- Job: the rim of a service hatch in the floor of a painting robot's hollow pedestal. The lid closes against it from below.
- Datum: the waist axis and the top of the floor plate.
- Floor plate: 25 mm thick, with a Ø376 opening. The ring stands on it, round the opening.
- Lid: Ø372 × 3, lying inside that opening over a soft gasket. Sixteen M5 × 12 screws on Ø352 reach 7.3 mm past the gasket.
- Access: through the ring a fitter drives M12 screws on Ø296, with Ø18 heads.
- A cable clip sits on top, 186 behind the axis and 38 to the right, held by an M6 × 8 through a 1.6 mm tab.
- The pedestal's bore round it is Ø484.
- Load: 2 mbar of air inside. Spray and washing outside, IP65.
- 40 a year.

The air pushes on the lid with only 200 Pa × 0.086 m² = 17 N, so threads and sealing face set the sizes, not strength.

The ring is cut by laser from 15 mm S235 and welded to the floor plate. The Ø330 bore passes the Ø314 circle over the screw heads with 8 mm to spare all round. The outside is Ø410, so 17 mm of the ring rests on the plate beyond the Ø376 opening, and 37 mm of pedestal floor is left for the weld.

The underside between Ø330 and Ø376 is the sealing face. Its sixteen M5 threads are 9 deep in blind holes of 11, so no screw opens a leak into the pedestal. The clip's M6 hole is blind too, and enters from the top. All threads are cut in a jig after welding, which would otherwise pull them out of place.

CAD program (CadQuery, mm):

```python
"""Hatch ring.

z runs up the waist axis from the underside of the floor plate, so the datum, its top, is z = 25. x points forward and y to the left.
"""

import math
import cadquery as cq

PITCH = {5: 0.8, 6: 1}
DRILL_POINT = math.tan(math.radians(31))  # height of a 118 degree point for each mm of radius

SEALED = 1.7
FLOOR_T = 25
HATCH_D = 330
HATCH_RING_D = 410
HATCH_RING_T = 15
HATCH_LID_T = 3
CLIP_TAB = 1.6
CLIP_REACH = 38


def tapped(m, length, grip, lead=1):
    """A blind tapped hole up from the origin for a screw M m x length; lead: how far before its start it is cleared."""
    pitch = PITCH[m]
    thread_depth = math.ceil(length - grip + 1.5 * pitch)
    depth = thread_depth + round(3 * pitch)
    r = round(m - pitch + 0.01, 1) / 2
    return (
        cq.Workplane("XZ")
        .polyline([
            (0, -lead),
            (m / 2, -lead),
            (m / 2, thread_depth),
            (r, thread_depth),
            (r, depth),
            (0, depth + r * DRILL_POINT),
        ])
        .close()
        .revolve(360, (0, 0), (0, 1))
    )


hatch_hole = tapped(5, 12, HATCH_LID_T + SEALED).val()
hatch_holes = (
    cq.Workplane("XY", origin=(0, 0, FLOOR_T))
    .polarArray(352 / 2, 0, 360, 16)
    .eachpoint(lambda loc: hatch_hole.moved(loc), useLocalCoordinates=True)
)

clip_hole = (
    tapped(6, 8, CLIP_TAB)
    .rotate((0, 0, 0), (1, 0, 0), 180)
    .translate((-186, -CLIP_REACH, FLOOR_T + HATCH_RING_T))
)

result = (
    cq.Workplane("XY", origin=(0, 0, FLOOR_T))
    .circle(HATCH_RING_D / 2)
    .circle(HATCH_D / 2)
    .extrude(HATCH_RING_T)
    .cut(hatch_holes)
    .cut(clip_hole)
)
```
